- Connection panel on top of a robot's outer arm. One each, 600 a year, indoors.
- Datum: conduit's axis, x = y = 0, on the panel's level underside. From x 98 the surrounding cover's roof falls at 16.6°; the panel lies flush in its window, 72 mm wide, which runs from a round end at x −46 to a square one 69 mm down the slope.
- Supports, all M4: posts at x −37, y ±10 and x 50, y ±28; a bracket 55.5 mm down the slope, y ±26.
- To carry: conduit fitting M32; button M16 at x 45, y 8; three air fittings M12 at x 75, y 0 and ±17; a 15-way D-sub socket on the slope; an M4 earth stud.
- A cable clamp hangs below on two M4 standoffs, at x ±16, y 26.
- A hand may lean anywhere on it with 100 N.

A flat panel full of holes, with one bend, is laser work. It is cut from 2 mm DC01 and bent once by 16.6° at x 98 to follow the roof. At 70 mm wide it leaves 1 mm to the window on each side. The rear end is round, R35.

The socket sits 19 mm down the slope and is turned across the panel, and its cut-out makes the most stressed section: 70 − 27 − 2 × 3.4 = 36 mm. With 100 N right there, on the 103.5 mm between posts and bracket, the moment is 2,360 N mm and the stress 98 MPa, below the 140 MPa at which this steel may start to yield. A load at one edge is to be tested.

The holes for the clamp's standoffs are drilled after cutting, and the standoffs are pressed in before powder coating. The face round the earth stud stays bare for contact.

The model, in CadQuery:

```python
"""Port plate."""

import math
import cadquery as cq


def both_sides(*spots):
    return [(x, side * y) for x, y in spots for side in (1, -1)]


def slope(angle):
    return math.tan(math.radians(angle))


CLEAR = {2.5: 2.9, 3: 3.4, 4: 4.5, 5: 5.5, 6: 6.6, 12: 12.5}
ELBOW_POSTS = both_sides((-37, 10))
CONDUIT_THREAD = (32, 1.5)
CLAMP_BOLTS = both_sides((26, 16))
AIR_THREAD = (12, 1)
SOCKET_CUT = (27, 11)
SOCKET_PITCH = 33.3
FRONT_POSTS = both_sides((50, 28))
RIDGE_X, COVER_FALL = 98, 16.6  # the roof falls from here toward the nose
PORT_X, PORT_W, PORT_T, PORT_BEND, PORT_CORNER = (-45, 165), 70, 2, 2, 6
PORT_EARTH = (32, -14)
PORT_BUTTON, BUTTON_THREAD = (45, 8), (16, 1)
PORT_AIR = [(75, 17), (75, -17), (75, 0)]  # the last is the 4 mm line
PORT_SOCKET = 19  # down the slope from the ridge
POSTS = ELBOW_POSTS + FRONT_POSTS
PORT_FRONT_SCREWS = both_sides((55.5, 26))  # down the slope from the ridge
PORT_CLAMP_BOLTS, CLAMP_STANDOFF = [(y, x) for x, y in CLAMP_BOLTS], (7.1, 14)


def d_plan(r, rear, centre):
    """Round toward -x, square toward +x."""
    return (
        cq.Workplane("XY")
        .moveTo(centre, r)
        .threePointArc((centre - r, 0), (centre, -r))
        .lineTo(rear, -r)
        .lineTo(rear, r)
        .close()
    )


def socket_cutout():
    """The panel cut-out of a D-sub, shell size A, with its screw holes."""
    return (
        cq.Sketch()
        .rect(*SOCKET_CUT)
        .vertices()
        .fillet(2)
        .reset()
        .rarray(SOCKET_PITCH, 1, 2, 1)
        .circle(CLEAR[3] / 2)
        .reset()
    )


FALL = math.radians(COVER_FALL)
ROOF = cq.Plane(
    origin=(RIDGE_X, 0, 0),
    xDir=(math.cos(FALL), 0, -math.sin(FALL)),
    normal=(math.sin(FALL), 0, math.cos(FALL)),
)  # the sloping roof, from the ridge
PORT_CENTRE = PORT_X[0] + PORT_W / 2  # of the port plate's round end
PORT_TANGENT = PORT_BEND * slope(COVER_FALL / 2)  # from the ridge to either end of the bend

# the level part
level = d_plan(PORT_W / 2, RIDGE_X - PORT_TANGENT, PORT_CENTRE).extrude(PORT_T)
for d, spots in (
    (CONDUIT_THREAD[0] + 0.4, [(0, 0)]),
    (BUTTON_THREAD[0] + 0.3, [PORT_BUTTON]),
    (AIR_THREAD[0] + 0.3, PORT_AIR),
    (CLEAR[4], [*POSTS, PORT_EARTH]),
    (CLAMP_STANDOFF[0], PORT_CLAMP_BOLTS),
):
    level = level.cut(cq.Workplane("XY").pushPoints(spots).circle(d / 2).extrude(PORT_T))

# the bend
bend = (
    cq.Workplane("YZ", origin=(RIDGE_X - PORT_TANGENT, 0, -PORT_BEND))
    .moveTo(0, PORT_BEND + PORT_T / 2)
    .rect(PORT_W, PORT_T)
    .revolve(COVER_FALL, (0, 0, 0), (1, 0, 0))
)

# the sloping part, measured from the ridge
length = PORT_X[1] - RIDGE_X
sloping = (
    cq.Workplane(ROOF)
    .moveTo(PORT_TANGENT + length / 2, 0)
    .rect(length, PORT_W)
    .extrude(PORT_T)
    .edges(cq.selectors.ParallelDirSelector(ROOF.zDir))
    .edges(">X")
    .fillet(PORT_CORNER)
)
socket = socket_cutout().moved(cq.Location((PORT_SOCKET, 0, 0), (0, 0, 1), 90))
sloping = sloping.cut(cq.Workplane(ROOF).placeSketch(socket).extrude(PORT_T))
sloping = sloping.cut(
    cq.Workplane(ROOF).pushPoints(PORT_FRONT_SCREWS).circle(CLEAR[4] / 2).extrude(PORT_T)
)

result = level.union(bend).union(sloping)
```
